Carers set the assistance of a wearable hip drive with one push button on each side, often with wet hands. Heights count from the board's outer face: a switch less than 2 mm high stands at the centre and needs 4.6 N; a rigid surround holds the button, with a rebate 29 mm across and 0.8 mm high over the board, then a 25 mm bore that opens into a dish from 5 mm up to its rim at 7 mm. The button must stay below that rim, so that a bed rail doesn't press it, and must keep splashes off the board; we need 500 a year.

Water and a soft stroke both point to one piece of silicone, with no separate spring or seal.

The foot is a flange 28 mm across and 1 mm thick. The rebate is 0.8 mm high, so the foot is squeezed by 0.2 mm and closes the gap to the board. Above it the body is 24.6 mm across, with 0.2 mm of room all round in the bore. The crown is domed and ends at 6.5 mm, 0.5 mm below the rim.

Inside, the side wall is 1.5 mm and the roof about 2 mm thick, thin enough to give under a finger. A stem hangs from the roof's middle, tapering from 6 to 4 mm. It ends 2.15 mm above the board, just clear of the switch.

The piece is pressed in a two-plate mould that parts at the foot. Body, hollow and stem all taper toward their ends, so it strips easily.

The part in CadQuery (millimetres):

```python
"""Button. Z points outward; the board's outer face, from which the heights count, lies at z = KEY_Z + KEY_T = 42."""

import math

import cadquery as cq

KEY_Z = 41
KEY_T = 1
BEZEL_BORE = 25
BEZEL_REBATE = (29, 0.8)
BUTTON_TOP, BUTTON_WALL, KEY_TRAVEL_Z = 48.5, 1.5, 44.15  # the crown lies below the bezel, so that a rail or a forearm passes over it

BUTTON_R, BUTTON_FOOT = BEZEL_BORE / 2 - 0.2, KEY_Z + KEY_T
BUTTON_HOLLOW = [(BUTTON_R - BUTTON_WALL, BUTTON_FOOT), (BUTTON_R - BUTTON_WALL - 0.2, BUTTON_TOP - 3.4), (3, BUTTON_TOP - 2.2), (2, KEY_TRAVEL_Z), (0, KEY_TRAVEL_Z)]  # with the stem that presses the switch


def revolved(section):
    """A round piece about Z, from its section on XZ."""
    return section.close().revolve(360, (0, 0, 0), (0, 1, 0))


def button_body():
    flange = BEZEL_REBATE[0] / 2 - 0.5
    rim, rise = BUTTON_R - 0.2, 2
    crown_r = (rim**2 + rise**2) / (2 * rise)
    half_angle = math.asin(rim / crown_r) / 2
    crown_mid = (crown_r * math.sin(half_angle), BUTTON_TOP - crown_r * (1 - math.cos(half_angle)))
    return revolved(
        cq.Workplane("XZ")
        .moveTo(0, BUTTON_FOOT)
        .lineTo(flange, BUTTON_FOOT)
        .lineTo(flange, BUTTON_FOOT + 1)
        .lineTo(BUTTON_R, BUTTON_FOOT + 1)
        .lineTo(rim, BUTTON_TOP - rise)
        .threePointArc(crown_mid, (0, BUTTON_TOP))
    )


hollow = revolved(cq.Workplane("XZ").polyline(BUTTON_HOLLOW + [(0, BUTTON_FOOT)]))

result = button_body().cut(hollow)
```
